Closes the filler of a spray drone's 16 litre tank, opened many times a day in wet gloves.
- Neck: external thread M104 × 4, bore 88 mm, standing 22.3 mm above the tank. Its top has a sealing bead, 1 mm wide, on a 93.5 mm circle.
- Gasket: EPDM sheet, 104.6 × 85 × 2 mm, pressed to 1.75 mm under the cap.
- A bought breather valve snaps into a 12 mm hole in a 2.5 mm wall; its head is 20 mm across. It must open into the tank, clear of the gasket.
- It should start without cross-threading and shut in about three turns.
- Pesticides, sun and washing.
- 250 a year, at a low tool cost.

Polypropylene resists the chemicals, and moulding gives the grip and the shell in one shot. Plain polypropylene turns brittle in the sun, so the grade must be UV-stabilised. An internal thread would need an unscrewing core, too dear for 250 a year. So the core is plain, and the coarse thread is chased on a lathe afterwards.

The skirt reaches 24 mm below the top face, 25.5 mm overall with the raised rim, and ends 2.6 mm above the tank, so the gasket always seats first. Its mouth has a plain pilot, 104.4 mm wide and 3.5 mm long, which squares the cap on the neck before the thread bites. Then come 13 mm of thread, or 3.25 turns, and a relief where the tool runs out.

The top is 2.5 mm thick, as the breather needs. Its 12.2 mm hole lies 28 mm off centre, well inside the gasket's bore. Outside, 24 ribs give wet gloves a hold on the 110 mm rim. The sides have 0.6° of draft.

The model, in CadQuery:

```python
"""Filler cap. z = 0 is its top face, 26.6 mm above the tank when shut; the skirt hangs below."""

import math
import cadquery as cq

CAP_D = 110
CAP_H = 24
CAP_T = 2.5
CAP_RIBS = 24
CAP_DRAFT = 0.6
FILLER_D = 104
FILLER_PILOT = 3.5
THREAD_RELIEF = 5
VENT_Y = 28


def tan(degrees):
    return math.tan(math.radians(degrees))


r, lean, thread = CAP_D / 2, CAP_H * tan(CAP_DRAFT), FILLER_D / 2
cap = (
    cq.Workplane("XZ")
    .polyline([
        (0, 0), (r - 4, 0), (r - 3.5, 1.5), (r - 1, 1.5), (r, 0.5), (r + lean, -CAP_H),
        (thread + 0.2, -CAP_H), (thread + 0.2, FILLER_PILOT - CAP_H), (thread, FILLER_PILOT - CAP_H),
        (thread, -CAP_T - THREAD_RELIEF), (thread + 0.2, -CAP_T - THREAD_RELIEF),
        (thread + 0.2, -CAP_T), (0, -CAP_T),
    ])
    .close()
    .revolve(360, (0, 0), (0, 1))
)

# grip ribs
rib = (
    cq.Workplane("XY", origin=(0, 0, -CAP_H))
    .placeSketch(cq.Sketch().rect(2, 8.5).vertices().fillet(0.8))
    .extrude(CAP_H - 5, taper=1)
)
ribs = cq.Workplane("XY").polarArray(r + 0.1, 0, 360, CAP_RIBS).eachpoint(lambda loc: rib.val().moved(loc))

vent = cq.Workplane("XY").center(0, VENT_Y).circle(6.1).extrude(2 * CAP_T, both=True)

result = cap.union(ribs).cut(vent)
```
